Technicians reach the plugs in the robot's head through an opening at its back. Design its lid, which also has to carry two speakers that talk to the traveller following behind.

From the centre of the opening: it is 360 mm wide and 84 mm high with R10 corners, in a flat panel. M4 nuts sit in the panel at ±191 mm across and ±34 mm up. The flat extends 236 mm to each side, 58 mm down and, at the middle, 82 mm up. Its top edge is bowed at R1495 and drops to 74 mm up at ±161 mm across, where upper corners of R85 begin. The lid may stand 2 mm proud, no more.

The speakers measure 70 × 50 mm, 34 mm deep with plug, and sit inside at ±52 mm across. Each has two M3 threads, 30 mm to either side of its centre. Indoors; 60 a year.

With only 2 mm allowed outside, the lid is a flat plate of 2 mm 5052-H32, laser-cut and powder-coated. It has no folds, and the four screws hold it flat against the panel.

It measures 400 × 108 mm with R10 corners. That laps the opening by 20 mm at the ends, where the nuts are, and by 12 mm above and below, and still keeps inside the panel's rounded top corners. The screw holes are 4.5 mm, with 9 mm from their centres to the lid's ends.

The speakers screw to the inside through 3.4 mm holes, and pass through the opening with the lid. In front of each, seven upright slots of 3 × 36 mm let the sound out and are too narrow for a finger. Sound comes straight out toward the person behind, and no separate grille is needed.

The part in CadQuery (millimetres):

```python
"""Head hatch. Closes the back of the head, and carries the speakers."""

import cadquery as cq

THIN = 2
CLEAR = {3: 3.4, 4: 4.5, 5: 5.5, 6: 6.6, 8: 9}


def pair(x, y):
    return [(x, y), (-x, y)]


def grid(x, y, centre=(0, 0)):
    return [(centre[0] + i * x, centre[1] + j * y) for j in (-1, 1) for i in (-1, 1)]


HATCH = (400, 108, 10)
HATCH_Z = 1108
HATCH_HOLES = grid(191, 34)
SPEAKER_AT, SPEAKER_HOLES = pair(52, HATCH_Z), pair(30, 0)


def around(centres, points):
    return [(x + u, y + v) for x, y in centres for u, v in points]


width, height, radius = HATCH
speakers = [(x, 0) for x, _ in SPEAKER_AT]
hatch = (
    cq.Workplane("XY")
    .box(width, height, THIN, centered=(True, True, False))
    .edges("|Z")
    .fillet(radius)
    .faces(">Z")
    .workplane(origin=(0, 0, THIN))
    .pushPoints(HATCH_HOLES)
    .hole(CLEAR[4])
    .pushPoints(around(speakers, SPEAKER_HOLES))
    .hole(CLEAR[3])
    .pushPoints(around(speakers, [(6 * k, 0) for k in range(-3, 4)]))
    .slot2D(36, 3, 90)
    .cutThruAll()
)

result = hatch
```
